Needed: 60 a year of a small bracket that carries the lower travel buffer of a lifting carriage. The carriage is a welded steel frame, powder coated afterwards.

Datum: the rear face of the carriage's 12 mm upright plate, and the level of the buffer's seat.
- The buffer is 50 mm across and steel-faced, with an M10 stud 18 mm long. It hangs downward, its axis 31 mm behind the plate.
- At that place the plate offers a face 50 mm wide, centred on the buffer, from 8 mm below the seat to 26 mm above it.
- A bearing block begins 27 mm above the seat and overlaps the bracket's place.
- When the carriage hits bottom, the buffer pushes up with as much as 9 kN.

This is a short cantilever: 9 kN at 31 mm makes 279 N m at the plate. Across the full 50 mm of face, 20 mm of thickness gives 3,333 mm³ and 84 MPa, which mild steel S235 carries. It also leaves 7 mm under the bearing block and room for a weld above and below.

So the bracket is one piece of 20 mm plate, laser-cut and welded on edge to the carriage before coating. Its free end is a half circle of 25 mm radius about the stud, so the buffer's steel face is backed all over and no corner stands out.

The M10 thread goes right through. The 18 mm stud then has full engagement and ends 2 mm short of the top.

CAD program (build123d, mm):

```python
"""Buffer bracket, from the buffer's axis at the level of its seat; Z is up, and the rear face of the carriage's plate is at X = 31."""

from collections import namedtuple
from build123d import *

NZ = (0, 0, -1)
CUT = Mode.SUBTRACT
TAP_DRILL = {3: 2.5, 4: 3.3, 5: 4.2, 6: 5, 8: 6.8, 10: 8.5, 12: 10.2}
SEAT_DEPTH = 1
COLUMN_X = 62
COLUMN_W = 160
COLUMN_FRONT = COLUMN_X + COLUMN_W / 2
STRIP_T = 8
RAIL_BED_T = 2
RAIL_X = COLUMN_FRONT + STRIP_T + RAIL_BED_T
BLOCK_H = 48
BUFFER_D = 50
BUFFER_STUD = (10, 18)
LOW_BUFFER_AT = (168, 67)
CARRIAGE_X = RAIL_X + BLOCK_H - SEAT_DEPTH
SHELF_T = 20
Bore = namedtuple("Bore", "at along d depth tap sink ream blind pitch", defaults=(0, 0, False, False, 0))


def outline(*points):
    """A polygon as a face; a third number rounds that corner."""
    flat = [p[:2] for p in points]
    clockwise = sum((b[0] - a[0]) * (b[1] + a[1]) for a, b in zip(flat, flat[1:] + flat[:1])) > 0
    face = Face(Wire.make_polygon(flat[::-1] if clockwise else flat))
    for x, y, r in (p for p in points if len(p) == 3):
        face = face.fillet_2d(r, [face.vertices().sort_by_distance((x, y, 0))[0]])
    return face


def through(points, t, d, tap=False, **more):
    """Bores down through a plate of thickness t."""
    return [Bore((x, y, t), NZ, d, t, t * tap, **more) for x, y in points]


def drill(bores):
    """Drilled holes; a thread is drawn at its major diameter, and a blind hole ends in the drill's point."""
    tools = []
    for b in bores:
        r, core = b.d / 2, TAP_DRILL.get(b.d, b.d) / 2
        mouth = [(b.sink / 2, 0), (r, b.sink / 2 - r)] if b.sink else [(r, 0)]
        floor = [(r, b.tap), (core, b.tap), (core, b.depth), (0, b.depth + 0.6 * core)] if 0 < b.tap < b.depth else [(r, b.depth), (0, b.depth + 0.6 * r * b.blind)]
        tools.append(Plane(b.at, z_dir=b.along) * Solid.revolve(Plane.XZ * outline((0, 0), *mouth, *floor), 360, Axis.Z))
    add(tools, mode=CUT)


SHELF_BORES = through([(0, 0)], SHELF_T, BUFFER_STUD[0], tap=True)


def buffer_bracket_blank():
    with BuildSketch() as s:
        Circle(BUFFER_D / 2)
        Rectangle(CARRIAGE_X - LOW_BUFFER_AT[0], BUFFER_D, align=(Align.MIN, Align.CENTER))
    return s.sketch


with BuildPart() as p:
    extrude(buffer_bracket_blank(), SHELF_T)
    drill(SHELF_BORES)

result = p.part
```
